I need the large gear of a spur pair that drives a hollow strain wave reducer in a robot's forearm. Its mate has 47 teeth, module 1, 20°, 10 mm wide, each tooth thinned by 0.04 mm. The centres are 62 mm apart, and total play should be 0.08 mm.

The gear bolts to the end of the reducer's input hub: 42 mm outside, 29 mm bore, four M3 threads on a 36 mm circle. A 25 mm cable sleeve runs through the middle at another speed and mustn't touch. The motor gives 1.9 N m at peak and turns at about 5,300 rpm, in grease. We can hob teeth but can't grind them after hardening. Yearly need: 1,000.

Centre distance and mate settle the teeth: 2 x 62 - 47 = 77, module 1, also thinned by 0.04 mm.

The tooth force is small, 1.9 / 0.0235 = 81 N. Over a 10 mm width that bends the tooth root with about 81 / (10 x 1 x 0.4) = 20 MPa. Case hardening isn't needed, and would distort teeth that we can't grind. So the steel is 42CrMo4, bought quenched and tempered, and hobbing comes last.

A 42.04 mm pilot, 3 mm deep, fits over the hub and centres the gear. It is turned first, and the gear is hobbed on it, so the teeth run true to the surface that locates them. The four screws pass through the remaining 7 mm. The bore is 29 mm, like the hub's, which leaves 2 mm all round the sleeve.

The model, in CadQuery:

```python
"""J4 gear."""

import math
import cadquery as cq

MODULE, TEETH, WIDTH = 1, 77, 10
BACKLASH = 0.04  # by which each tooth is thinned
FIT = 0.04  # play on the diameter of a pilot
J4_INPUT, J4_BORE = 42, 29
SCREW_PCD, SCREW_COUNT, CLEARANCE = 36, 4, 3.4  # M3
GRIP = 7  # the length that the screws grip


def polar(r, angle):
    return r * math.cos(math.radians(angle)), r * math.sin(math.radians(angle))


def teeth(m, n, backlash):
    """Involute teeth, 20 degrees, the first on +X."""
    r = m * n / 2
    tip = r + m
    base, root = r * math.cos(math.radians(20)), r - 1.25 * m

    def involute(radius):
        a = math.acos(min(base / radius, 1))
        return math.tan(a) - a

    def half(radius):
        return math.degrees((math.pi / 2 - backlash / m) / n + involute(r) - involute(radius))

    low = max(base, root + 0.38 * m)
    middle = (low + tip) / 2
    foot = half(low) + math.degrees(0.16 * m / root)

    outline = cq.Workplane("XY").moveTo(*polar(root, foot - 360 / n))
    for k in range(n):
        turn = 360 * k / n
        outline = (
            outline.lineTo(*polar(root, turn - foot))
            .lineTo(*polar(low, turn - half(low)))
            .threePointArc(polar(middle, turn - half(middle)), polar(tip, turn - half(tip)))
            .lineTo(*polar(tip, turn + half(tip)))
            .threePointArc(polar(middle, turn + half(middle)), polar(low, turn + half(low)))
            .lineTo(*polar(root, turn + foot))
        )
    return outline.close()


gear = (
    teeth(MODULE, TEETH, BACKLASH)
    .extrude(WIDTH)
    .faces(">Z")
    .workplane(origin=(0, 0, 0))
    .cboreHole(J4_BORE, J4_INPUT + FIT, WIDTH - GRIP)
    .faces("<Z")
    .workplane(origin=(0, 0, 0))
    .polarArray(SCREW_PCD / 2, 0, 360, SCREW_COUNT)
    .hole(CLEARANCE)
)

result = gear
```
